Stones and mud must be kept off the chromed rod of a shock absorber by this cover, which moves with the rod and hangs from a steel disc 39.5 mm across and 3 mm thick. With the disc's top face as datum, the top of the damper's 37 mm body lies between 11 mm below it at full bump and 103.5 mm below it at full droop, and a spring seat's rim comes up to 173.6 mm below it. A road spring of 60 mm bore bows around the cover, so it must stay within 50 mm diameter; mass counts, and 30,000 are needed a year.

The cover carries no load, so it can be thin: welded S235 tube, 43 mm outside with a 0.8 mm wall. The 41.4 mm bore clears the body by 2.2 mm a side, and the outside stays well within the 50 mm allowed.

At 126 mm long it still overlaps the body by 22 mm at full droop, so the rod is never bared. At full bump its lower edge is 47 mm above the spring seat.

The tube is bought wider than the disc and closed onto it by the welding itself. A knurled wheel presses the top 7 mm inward, from 43 to 41 mm, while it seam welds the end to the disc. This needs no separate forming step and leaves a band of slanted ridges. The rest is a plain cut tube, painted.

CAD program (FreeCAD, mm):

```python
"""Dust tube."""

import FreeCAD as App
import Part
from FreeCAD import Vector
from math import atan2, degrees, sqrt

DUST_CAP_D = 39.5
DUST_CAP_T = 3
DUST_D, DUST_WALL, DUST_L = 43, 0.8, 126
SEAM_D, SEAM_W, RIDGES, RIDGE_SLANT, RIDGE_DEPTH = 41, 7, 80, 30, 0.3  # band left by the knurled welding wheel

outer, inner, cap = DUST_D / 2, DUST_D / 2 - DUST_WALL, DUST_CAP_D / 2
taper, vee = degrees(atan2(outer - SEAM_D / 2, SEAM_W)), 2 * sqrt(2) * RIDGE_DEPTH

profile = Part.makePolygon([
    Vector(cap, 0, 0),
    Vector(SEAM_D / 2, 0, 0),
    Vector(outer, 0, -SEAM_W),
    Vector(outer, 0, -DUST_L),
    Vector(inner, 0, -DUST_L),
    Vector(inner, 0, -SEAM_W),
    Vector(cap, 0, -DUST_CAP_T),
    Vector(cap, 0, 0),
])
tube = Part.Face(profile).revolve(Vector(0, 0, 0), Vector(0, 0, 1), 360)

ridge = Part.makeBox(vee, vee, SEAM_W, Vector(-vee / 2, -vee / 2, -SEAM_W / 2))
ridge.rotate(Vector(0, 0, 0), Vector(0, 0, 1), 45)
ridge.rotate(Vector(0, 0, 0), Vector(1, 0, 0), RIDGE_SLANT)
ridge.rotate(Vector(0, 0, 0), Vector(0, 1, 0), -taper)
ridge.translate(Vector((DUST_D + SEAM_D) / 4 + RIDGE_DEPTH, 0, -SEAM_W / 2))
ridges = [
    ridge.rotated(Vector(0, 0, 0), Vector(0, 0, 1), i * 360 / RIDGES)
    for i in range(RIDGES)
]

result = tube.cut(ridges)
Part.show(result)
```
